- Closes a round opening in the lid of a microscope's hollow arm, so that dust neither enters nor leaves above the wafer bench.
- Datum: the opening's centre, at the lid's outer face. The opening is 14 mm across and runs straight through 6 mm of painted aluminium.
- The lid's nearest edge is 10.8 mm from the centre. The plug should not reach across that joint.
- Under the lid, a casting wall of 8 mm radius, concentric with the opening, wraps a quarter of it down to 11.5 mm below the datum.
- It goes in and comes out from above, without tools inside the arm, and carries no load besides its own hold.
- Cleanroom; the outside is wiped with isopropanol.
- 100 a year, one per microscope.

The plug must snap into a 14 mm hole from one side and pull out again. At 100 a year a mould wouldn't pay, so it is sintered in black PA12, which bends without cracking, and tumbled.

- **Head:** 20 mm across and 2.5 mm thick. It covers the hole's edge by 3 mm and stops 0.8 mm short of the lid's edge.
- **Legs:** three crossing slots, 2 mm wide, split a hollow 13.5 mm stem into six legs with 1.4 mm walls. An unsplit ring could hardly shrink past the hole.
- **Barbs:** 15.2 mm across, so each leg bends in by 0.6 mm. Taken as a flat strip, it strains by 3 x 1.4 x 0.6 / (2 x 6.3²), about 3%.
- **Slopes:** the barb's back lies at 45° and bears on the hole's lower edge. It lets go when pulled, where a square back would lock. If it only touched that edge with the legs unbent, nothing would draw the head down, and legs sintered 0.2 mm too long would leave it 0.2 mm loose, open to dust. So the barb sits 0.3 mm higher, and the legs stay bent by 0.3 mm and pull. Legs 0.2 mm too long are still bent by 0.1 mm, and legs 0.2 mm too short still catch by 0.1 mm.
- **Room:** with the legs bent by 0.3 mm, the barbs clear the 8 mm wall by 0.7 mm.
- **Grip:** each leg presses with 1700 x 4.3 x 1.4³ x 0.6 / (4 x 6.3³), about 12 N, so with friction the six hold against some 120 N. A plain head 1.5 mm thick, flat on the lid and with a rounded rim, would give no hold against that. So the head is 2.5 mm thick, with a notch 8 mm wide, 2 mm deep and 1 mm high under its rim for a screwdriver. That still covers the hole's edge by 1 mm. The plug goes in with the notch away from the lid's nearest edge, so that the blade bears on the lid.

CAD program (CadQuery, mm):

```python
"""Lid plug."""

import cadquery as cq

CAP_PLAY, BARB = 0.25, 0.6  # play round the stem, and how far the barbs stand out past the hole; their backs slope at 45 degrees to pull out
LID_T = 6
LID_PLUG_D = 14
DRAW = 0.3  # how far the legs stay bent in, so that the barbs draw the head down
HEAD_T = 2.5
NOTCH_W, NOTCH_DEPTH, NOTCH_H = 8, 2, 1

stem, end = LID_PLUG_D - 2 * CAP_PLAY, -LID_T - 3
part = (
    cq.Workplane("XZ")
    .polyline([
        (0, end),
        (stem / 2, end),
        (LID_PLUG_D / 2 + BARB, DRAW - LID_T - BARB),
        (stem / 2, DRAW + CAP_PLAY - LID_T),
        (stem / 2, 0),
        (10, 0),
        (10, HEAD_T),
        (0, HEAD_T),
    ])
    .close()
    .revolve(360, (0, 0, 0), (0, 1, 0))
    .faces(">Z")
    .edges()
    .fillet(1)
)

# Six barbed legs
base = cq.Workplane("XY", origin=(0, 0, end))
part = part.cut(base.circle((stem - 2.8) / 2).extrude(-end))
slot = base.rect(20, 2).extrude(-end)
for angle in (0, 60, 120):
    part = part.cut(slot.rotate((0, 0, 0), (0, 0, 1), angle))

# Notch under the rim, for a screwdriver
part = part.cut(cq.Workplane("XY", origin=(10, 0, 0)).rect(2 * NOTCH_DEPTH, NOTCH_W).extrude(NOTCH_H))

result = part
```
